One key on the rim of a headphone cup switches it on and answers calls. Origin on the cup's widest line at the key's middle; x outward, z towards the outer shell, y along the rim, which curves at R33; mm.

- Trim ring: outer face slopes from x 0 at z 0 to x −2.5 at z −7.8; wall 1.65 thick in x. Its window is 14.1 wide, from z −6.8 up to the shell's edge at z 0.
- Switch behind it: plunger face at x −4.8, z −3.2, with a 1 mm foam pad in front that is fitted at 0.7. Stroke, pad included: 0.75.
- Circuit board: z −1.6 to −0.6, edge straight along y at x −3.7.
- The key must sit flush, not rattle and not fall out.
- Thumb press up to 10 N; sweat.
- 50,000 a year, painted to match the ring.

Flush and matching means the same ABS and paint as a trim ring would have, moulded in a small tool. The face repeats the ring's slope and curve. It is 13.8 mm wide and 6.5 mm high, which leaves 0.15 mm all round in the window.

A 1 mm flange behind the ring's wall, 16.4 mm wide, keeps the key from falling out. The foam pad holds it lightly outward against that wall, so it does not rattle.

The flange stops at z −2.1. Carried up to the board's level, it would hit the board's edge at −3.7 even unpressed, as the curve sets its ends back to x −4.3. Above it the key is only 1.1 mm thick and passes freely.

A block 3 mm wide and 2 mm high stands out behind, centred on the plunger. Its end at x −4.1 gives the pad its 0.7 mm and carries the press straight into the switch.

The model, in CadQuery:

```python
"""Button."""

import cadquery as cq

PLAY = 0.15
END_R = 33
RING_H, RING_INSET, RING_WALL = 7.8, 2.5, 1.65
BUTTON_W = 13.8
BUTTON_H = 6.8
SWITCH_INSET = 4.8
SWITCH_Z = -3.2
BUTTON_GAP = 0.7


def curved(points, radius, start, end):
    return (
        cq.Workplane("XZ")
        .polyline(points)
        .close()
        .revolve(end - start, (-radius, 0, 0), (-radius, 1, 0))
        .rotate((-radius, 0, 0), (-radius, 0, 1), start)
    )


def on_ring(z, wall=0):
    """A point of the ring's cone, or of one inside it."""
    return z * RING_INSET / RING_H - wall, z


low = PLAY - BUTTON_H
flange = curved(
    [
        on_ring(-2.1, RING_WALL),
        on_ring(low, RING_WALL),
        on_ring(low, RING_WALL + 1),
        on_ring(-2.1, RING_WALL + 1),
    ],
    END_R, -20, 20,
).intersect(cq.Workplane().box(20, BUTTON_W + 2.6, 20))

button = (
    curved(
        [
            on_ring(-PLAY),
            on_ring(low),
            on_ring(low, 2),
            on_ring(-2.1, 2),
            on_ring(-2.1, 1.1),
            on_ring(-PLAY, 1.1),
        ],
        END_R, -20, 20,
    )
    .intersect(cq.Workplane().box(20, BUTTON_W, 20))
    .union(flange)
    .union(
        cq.Workplane()
        .box(2, 3, 2)
        .translate((1 + BUTTON_GAP - SWITCH_INSET, 0, SWITCH_Z))
    )
)

result = button
```
